- Carries a drone's lift motor on the end of its arm, with a lamp at the tip.
- Datum: motor axis x = 0, arm axis z = 0, x outward.
- Arm: tube of 35 mm that ends at x = 40, with holes for M2.5 screws at x = 35, 30 degrees below the horizontal on both sides.
- Motor: flat foot of 52 mm at z = 23 with a 27.975 mm bore, four M4 screws at (±16, ±14). A bearing sits in the bore from z = 26 up, and a 16 mm shaft head turns below it, down to z = 24.
- Controller: two M3 screws at (-32.5, ±13.5), seat z = 20.
- Cover below: M2.5 screws at (-23, 4) and (11, -4), seat z = -29.
- Lamp: face at x = 46, M2.5 at z = ±13, two wires from the tube.
- An M2.5 stud at x = 43, 67 degrees below the horizontal on the -y side, locates the folded arm.
- 185 N thrust, 4.6 N m torque, heat, rain. 800 a year; it must come off the tube.

It has to hold threads, carry motor heat and grip a thin tube evenly. I mill it from a 6061 block.

The body is a barrel of 40 mm round a 35.2 mm bore, so its wall is 2.4 mm and can flex. A 2 mm slit underneath runs between two ears, and two M4 screws pinch them. The tube lies 78 mm deep in the bore, so 4.6 N m of motor torque is only a couple of about 60 N between its ends. Two M2.5 screws in the tube's holes fix the angle.

The barrel's upper half is squared off. That puts solid metal beside the tube, where the 8 mm deep motor threads at y = ±14 stay clear of the bore. A boss 2.8 mm high centres the motor; it is open in the middle, so the shaft's head turns free. Blind windows in both flanks and two openings under the motor, down to the tube, take out weight.

The end wall, 6 mm thick, closes the arm and carries the lamp, with a 20 mm way for its wires. The ears' undersides hold the cover's threads.

The part in CadQuery (millimetres):

```python
"""Motor mount."""

import cadquery as cq

CLEAR = {2.5: 2.9, 3: 3.4, 4: 4.5, 5: 5.5}
PITCH = {2.5: 0.45, 3: 0.5, 4: 0.7, 5: 0.8, 6: 1, 8: 1}
BLEND_R = 5.2
TUBE_D = 35
MOUNT_X, MOUNT_R, MOUNT_TOP, NECK_X, TUBE_END = (-38, 46), 20, 20, 29, 40
PAD_D, PAD_Z, PILOT_Z, PILOT_BORE, PILOT_GAP = 52, 23, 26, 23, 0.2
EAR_X, EAR_W, EAR_Z, SLIT, SLIT_END, SAW_D, SAW_Z = (-27, 15), 14, -29, 2, 6, 50, -40
PINCH_X, PINCH_Z, PINCH_FLAT = (-15, 3), -24.3, -20.3
WINDOWS_X, WINDOW, WINDOW_Z = (-23, -3, 17), (11, 9, 3), 12.5
DIMPLES_X, DIMPLE, DIMPLE_Z = (-33, -13, 7), (3, 1.5), 9
MOTOR_SCREWS = [(x, y) for x in (-16, 16) for y in (-14, 14)]
SADDLE_WINDOW, SADDLE_WINDOW_X, SADDLE_FLOOR = (8, 19, 3.2), 19.5, 12  # under the motor, down to the tube
SEAM_GROOVE = (0.6, 0.3)  # round the barrel, where the neck begins
KEY_SCREW_X, KEY_SCREW_DIP, MOUNT_BORE = 35, 30, TUBE_D + 0.2
STUD_X, STUD_DIP = 43, 67
FOOT_SCREWS = [(-23, 4), (11, -4)]
LENS_SCREW_R = 13
LAMP_WAY = 20
ESC_SCREWS = [(-32.5, -13.5), (-32.5, 13.5)]
BEARING_D = 28
BEARING_SEAT = BEARING_D - 0.025  # the motor's bore; the boss is 0.05 smaller


def block(xs, ys, zs):
    center = (sum(xs) / 2, sum(ys) / 2, sum(zs) / 2)
    return cq.Workplane(origin=center).box(abs(xs[1] - xs[0]), abs(ys[1] - ys[0]), abs(zs[1] - zs[0]))


def across(width):
    return -width / 2, width / 2


def holes(d, depth, seats):
    return seats.circle(d / 2).extrude(-depth)


def tapped(m, depth, seats):
    """Blind threads, with the tap drill's run-out below them."""
    return holes(m, depth, seats).union(holes(m - PITCH[m], depth + 2 * PITCH[m], seats))


def barrel_seat(x, angle):
    """A seat on the barrel, turned about its axis from the top."""
    return cq.Workplane(origin=(x, 0, 0)).transformed(rotate=(angle, 0, 0)).workplane(offset=MOUNT_R)


LENS_SPOTS = [(0, LENS_SCREW_R), (0, -LENS_SCREW_R)]
PINCH_SEATS = cq.Workplane("XZ", origin=(0, -EAR_W / 2, PINCH_Z)).pushPoints([(x, 0) for x in PINCH_X])
MOTOR_SEATS = cq.Workplane(origin=(0, 0, PAD_Z)).pushPoints(MOTOR_SCREWS)
ESC_SEATS = cq.Workplane(origin=(0, 0, MOUNT_TOP)).pushPoints(ESC_SCREWS)
FOOT_SEATS = cq.Workplane("YX", origin=(0, 0, EAR_Z)).pushPoints([(y, x) for x, y in FOOT_SCREWS])
LENS_SEATS = cq.Workplane("YZ", origin=(MOUNT_X[1], 0, 0)).pushPoints(LENS_SPOTS)

pad = (
    cq.Workplane(origin=(0, 0, MOUNT_TOP))
    .circle(PAD_D / 2)
    .extrude(PAD_Z - MOUNT_TOP)
    .intersect(block(across(PAD_D + 2), across(2 * MOUNT_R), (MOUNT_TOP - 1, PAD_Z + 1)))
)
boss = cq.Workplane(origin=(0, 0, PAD_Z)).circle((BEARING_SEAT - 0.05) / 2).extrude(PILOT_Z - PILOT_GAP - PAD_Z)

# Pinch ears, blended into the barrel
ears = (
    cq.Workplane("YZ", origin=(EAR_X[0], 0, 0))
    .circle(MOUNT_R)
    .extrude(EAR_X[1] - EAR_X[0])
    .union(block(EAR_X, across(EAR_W), (EAR_Z, 0)))
    .edges("|X")
    .filter(lambda e: EAR_Z + 1 < e.Center().z < -1)
    .fillet(BLEND_R)
)

mount = (
    cq.Workplane("YZ", origin=(MOUNT_X[0], 0, 0))
    .circle(MOUNT_R)
    .extrude(MOUNT_X[1] - MOUNT_X[0])
    .union(block((MOUNT_X[0], NECK_X), across(2 * MOUNT_R), (0, MOUNT_TOP)))
    .union(pad)
    .union(boss)
    .union(ears)
)
for side in (1, -1):
    mount = mount.cut(block(EAR_X, (side * EAR_W / 2, side * EAR_W), (EAR_Z, PINCH_FLAT)))

bore = (
    cq.Workplane("XY")
    .polyline([
        (MOUNT_X[0], 0),
        (MOUNT_X[0], (MOUNT_BORE + 1) / 2),
        (MOUNT_X[0] + 0.5, MOUNT_BORE / 2),
        (TUBE_END, MOUNT_BORE / 2),
        (TUBE_END, LAMP_WAY / 2),
        (MOUNT_X[1], LAMP_WAY / 2),
        (MOUNT_X[1], 0),
    ])
    .close()
    .revolve(360, (0, 0, 0), (1, 0, 0))
)
slit = (
    cq.Workplane("XZ")
    .center(SLIT_END - SAW_D, SAW_Z)
    .slot2D(3 * SAW_D, SAW_D)
    .extrude(SLIT / 2, both=True)
)
saddle = cq.Workplane(origin=(0, 0, SADDLE_FLOOR))
saddle_windows = (
    saddle.pushPoints([(SADDLE_WINDOW_X, 0), (-SADDLE_WINDOW_X, 0)])
    .rect(*SADDLE_WINDOW[:2])
    .extrude(PILOT_Z - SADDLE_FLOOR)
    .edges("|Z")
    .fillet(SADDLE_WINDOW[2])
)
pilot_bore = saddle.circle(PILOT_BORE / 2).extrude(PILOT_Z - SADDLE_FLOOR)
seam_groove = (
    cq.Workplane("YZ", origin=(NECK_X, 0, 0))
    .circle(MOUNT_R + 0.5)
    .circle(MOUNT_R - SEAM_GROOVE[1])
    .extrude(SEAM_GROOVE[0])
)
mount = mount.cut(bore).cut(slit).cut(pilot_bore).cut(saddle_windows).cut(seam_groove)

for side in (1, -1):
    flank = cq.Workplane("XZ", origin=(0, side * MOUNT_R, 0))
    mount_windows = (
        flank.pushPoints([(x, WINDOW_Z) for x in WINDOWS_X])
        .rect(*WINDOW[:2])
        .extrude(side * WINDOW[2])
        .edges("|Y")
        .fillet(2.2)
    )
    dimples = flank.pushPoints([(x, DIMPLE_Z) for x in DIMPLES_X]).circle(DIMPLE[0] / 2).extrude(side * DIMPLE[1])
    mount = mount.cut(mount_windows).cut(dimples)

mount = (
    mount.cut(holes(CLEAR[4], EAR_W / 2, PINCH_SEATS))
    .cut(holes(4, EAR_W, PINCH_SEATS))
    .cut(tapped(4, 8, MOTOR_SEATS))
    .cut(tapped(3, 5, ESC_SEATS))
    .cut(tapped(2.5, 6, FOOT_SEATS))
)
for side in (1, -1):
    mount = mount.cut(holes(2.5, 5, barrel_seat(KEY_SCREW_X, side * (90 + KEY_SCREW_DIP))))
mount = (
    mount.cut(tapped(2.5, 4.5, barrel_seat(STUD_X, 90 + STUD_DIP)))
    .cut(holes(2.5, MOUNT_X[1] - TUBE_END, LENS_SEATS))
)

result = mount
```
